- Sliding block in a gripper: a nut drives it through two springs, and it works two levers. Datum: centre of its underside, z up.
- It slides 5.3 mm along z in an anodised aluminium pocket, 17.07 x 23.6 mm with 3.2 mm corners, and must not turn under 0.1 N m. At the top of its travel it stops against a plate at z = 12.3.
- Nut: 8 mm barrel with wings 20.8 x 3 mm along y, and a waist 8 x 8.5 mm; it floats 1.2 mm up and down.
- Drive springs, 6 mm across and 8.5 mm long, at y = ±7.5 from z = 0. A plate closes the underside, with M1.6 screws on 11.6 x 18.4 mm.
- Two 3 mm springs at (5.9, 5.9) and (−5.9, −5.9) stand on that plate and push against the upper one.
- Levers 2.5 mm thick ride on 2.5 x 8 mm pins along y, at x = ±6, z = 7; 84 N each.
- 1,000 a year, greased.

The block rubs on anodised aluminium all its life, so I choose brass, which slides well there and mills quickly. Sliding faces and spring bores are cut in one set-up, which keeps the springs parallel to the travel.

It is 17 mm wide, 0.07 mm less than the pocket, and its long sides take the nut's torque. The height of 12.3 mm makes its top face the open stop.

Nut and drive springs go in from below. The springs sit in 6.2 mm bores, 8.5 mm deep; the nut's wings pass through openings with 0.1 mm of float, so the screw isn't forced to follow the pocket's axis. The 3 mm springs stand in 3.2 mm through bores, which keep such long, thin coils from buckling.

A slot 2.7 mm wide runs across the top for the levers. Each pin is held over 2.65 mm on either side of it: 42 / (2.5 x 2.65) = 6 N/mm². The pin holes are reamed to 2.48 mm and end at a shoulder.

CAD program (CadQuery, mm):

```python
"""Yoke. It stands on z = 0; the nut and the grip springs go in from below."""

import math
import cadquery as cq

LEAD_IN, EDGE_BREAK, DRILL_POINT = 0.3, 0.2, 140
PIN_D, PIN_CORE, PIN_PRESS = 2.5, 2.3, 0.02  # holes for pressed pins are reamed under size
PIN_HOLE = PIN_D - PIN_PRESS
BODY_H = 26.5
MOUNT_MOUTH = 0.1
PIVOT_X = 13
PIVOT_Z = 18.5
STROKE = 8  # of each jaw
JAW_ARM = 10.5
NUT_ARM = 7
NUT_PIN_L = 8
CLEVIS_W = 2.7
NUT_TRAVEL = STROKE * NUT_ARM / JAW_ARM
NUT_PIN_X, NUT_PIN_Z = PIVOT_X - NUT_ARM, PIVOT_Z + NUT_TRAVEL / 2
GRIP_SPRING_OUTER, GRIP_SPRING_FITTED = 6, 8.5
GRIP_SPRING_Y = 7.5
SPRING_PLAY = 0.2
NUT_W = 8
NUT_D = 8.5
NUT_FILLET = 2.6
NUT_FLOAT = 0.1
WING_L = 20.8
WING_W = 3
YOKE_W, YOKE_D, YOKE_H, YOKE_R, BRIDGE_H, PIN_RELIEF_D = 17, 23.2, 12.3, 3.5, 2.5, 2.6
PLATE_SCREW_PITCH = (11.6, 18.4)
PLATE_TAP = (1.6, 4.1, 1.25, 4.8)  # d, depth, core, core_depth
TAKE_UP_PLACES = [(s * 5.9, s * 5.9) for s in (1, -1)]
TAKE_UP_SPRING_OUTER = 3
NUT_PIN_HOLE = (PIN_HOLE, (YOKE_D + NUT_PIN_L) / 2, PIN_CORE, (YOKE_D + NUT_PIN_L) / 2 + 1)
YOKE_Z = BODY_H - YOKE_H  # with the jaws open, the yoke stops under the guide
PLATE_SCREWS = [(sx * PLATE_SCREW_PITCH[0] / 2, sy * PLATE_SCREW_PITCH[1] / 2) for sx in (-1, 1) for sy in (-1, 1)]


def turned(*points):
    """A solid about z from its half section, (radius, z) by (radius, z)."""
    return cq.Workplane("XZ").polyline(points).close().revolve(360, (0, 0, 0), (0, 1, 0)).val()


def blind_hole(hole, mouth=EDGE_BREAK):
    """What a tapped or reamed hole takes away below z = 0: chamfer, finished length, drilled length and point."""
    d, depth, core_d, core_depth = hole
    r, core = d / 2, core_d / 2
    point = core / math.tan(math.radians(DRILL_POINT / 2))
    return turned((0, 0), (r + mouth, 0), (r, -mouth), (r, -depth), (core, -depth),
                  (core, -core_depth), (0, -core_depth - point))


def nut_profile(height, gap=0):
    """The nut's barrel and wings; with a gap, their way through the yoke and its plate."""
    wings = cq.Workplane().slot2D(WING_L + 2 * gap, WING_W + 2 * gap, 90).extrude(height)
    return (
        cq.Workplane()
        .circle(NUT_W / 2 + gap)
        .extrude(height)
        .union(wings)
        .edges("|Z")
        .filter(lambda e: NUT_W / 4 < abs(e.Center().y) < NUT_W)  # where the wings meet the barrel
        .fillet(NUT_FILLET - gap)
    )


plate_screw, bore = blind_hole(PLATE_TAP, MOUNT_MOUTH), GRIP_SPRING_OUTER + SPRING_PLAY
pin, take_up = blind_hole(NUT_PIN_HOLE), TAKE_UP_SPRING_OUTER + SPRING_PLAY
nut_pins = [(s * NUT_PIN_X, NUT_PIN_Z - YOKE_Z) for s in (-1, 1)]

nut_pocket = (
    cq.Workplane()
    .box(NUT_W + 2 * NUT_FLOAT, NUT_D + 2 * NUT_FLOAT, GRIP_SPRING_FITTED, centered=(True, True, False))
    .edges("|Z")
    .fillet(WING_W / 2 + NUT_FLOAT)
)
clevis = cq.Workplane(origin=(0, 0, BRIDGE_H)).box(YOKE_W, CLEVIS_W, YOKE_H, centered=(True, True, False))

yoke = (
    cq.Workplane()
    .box(YOKE_W, YOKE_D, YOKE_H, centered=(True, True, False))
    .edges("|Z")
    .fillet(YOKE_R)
    .faces("|Z")
    .edges()
    .chamfer(LEAD_IN)
    .faces("<Z")
    .workplane(origin=(0, 0, 0))
    .pushPoints([(0, -GRIP_SPRING_Y), (0, GRIP_SPRING_Y)])
    .cskHole(bore, bore + 2 * LEAD_IN, 90, GRIP_SPRING_FITTED)
    .cut(nut_pocket)
    .cut(nut_profile(YOKE_H, NUT_FLOAT))
    .faces("<Z")
    .workplane(origin=(0, 0, 0))
    .pushPoints(PLATE_SCREWS)
    .cutEach(lambda loc: plate_screw.moved(loc), True)
    .faces(">Z")
    .workplane(origin=(0, 0, 0))
    .pushPoints(TAKE_UP_PLACES)
    .cskHole(take_up, take_up + 2 * LEAD_IN, 90, YOKE_H)
    # Clevis for the levers; the pins go in from the front, to a shoulder
    .cut(clevis)
    .faces("<Y")
    .workplane(origin=(0, 0, 0))
    .pushPoints(nut_pins)
    .cutEach(lambda loc: pin.moved(loc), True)
    .pushPoints(nut_pins)
    .hole(PIN_RELIEF_D, (YOKE_D - NUT_PIN_L) / 2)
)

result = yoke
```
